I need the lid for a sealed electronics box on a welding robot; 400 a year. The aluminium box is 150 by 100 mm with 7 mm corner radii. Its flat rim has M4 threads at (±68, ±43) from the centre. A rubber gasket goes between: 2 mm thick, 146.6 by 96.6 mm outside with a 126 by 76 mm window, and holes for the same screws. It wants squeezing to 80 % of its height, however hard a fitter pulls on the screws. Those are M4 × 12 socket heads and should enter the box by 7 mm. The box must keep out water jets and spatter, and it gets opened in the field.

Squeeze is the point here, and it shouldn't depend on the fitter. A recess in the underside, 147 by 97 mm and 1.6 mm deep, holds the 2 mm gasket. Round it, a rim 1.5 mm wide lands metal to metal on the box, so the rubber stops at 80 % of its height.

The lid is milled from 6061 plate in two holdings, one for each side. It is 8 mm thick and matches the box's outline. Counterbores 3 mm deep seat the heads 5 mm above the box's rim, so a 12 mm screw enters the box by 7 mm. The heads then stand only 1 mm proud. The screws share their centres with the 7 mm corners, which leaves 3 mm of wall round each 8 mm counterbore, narrowing to 1 mm at the top. The top edge is rounded to 2 mm for hands and cables.

CAD program (CadQuery, mm):

```python
"""Box lid."""

import cadquery as cq

SQUEEZED = 0.8  # what is left of a seal's height
BOX = (150, 100)
BOX_CORNER = 7
LID_T = 8
LID_ROUND = 2
LID_RECESS = (147, 97, 5.5)
GASKET_T = 2
LID_BOLTS = (68, 43)
BOLT_CLEARANCE_D = 4.5
BOLT_SEAT_D = 8
BOLT_GRIP = 5

recess = (
    cq.Workplane("XY")
    .rect(*LID_RECESS[:2])
    .extrude(SQUEEZED * GASKET_T)
    .edges("|Z")
    .fillet(LID_RECESS[2])
)

lid = (
    cq.Workplane("XY")
    .rect(*BOX)
    .extrude(LID_T)
    .edges("|Z")
    .fillet(BOX_CORNER)
    .faces(">Z")
    .edges()
    .fillet(LID_ROUND)
    .cut(recess)
)

# Clearance holes, counterbored above the heads' seats.
lid = (
    lid.faces(">Z")
    .workplane(origin=(0, 0, 0))
    .rect(2 * LID_BOLTS[0], 2 * LID_BOLTS[1], forConstruction=True)
    .vertices()
    .cboreHole(BOLT_CLEARANCE_D, BOLT_SEAT_D, LID_T - BOLT_GRIP)
)

result = lid
```
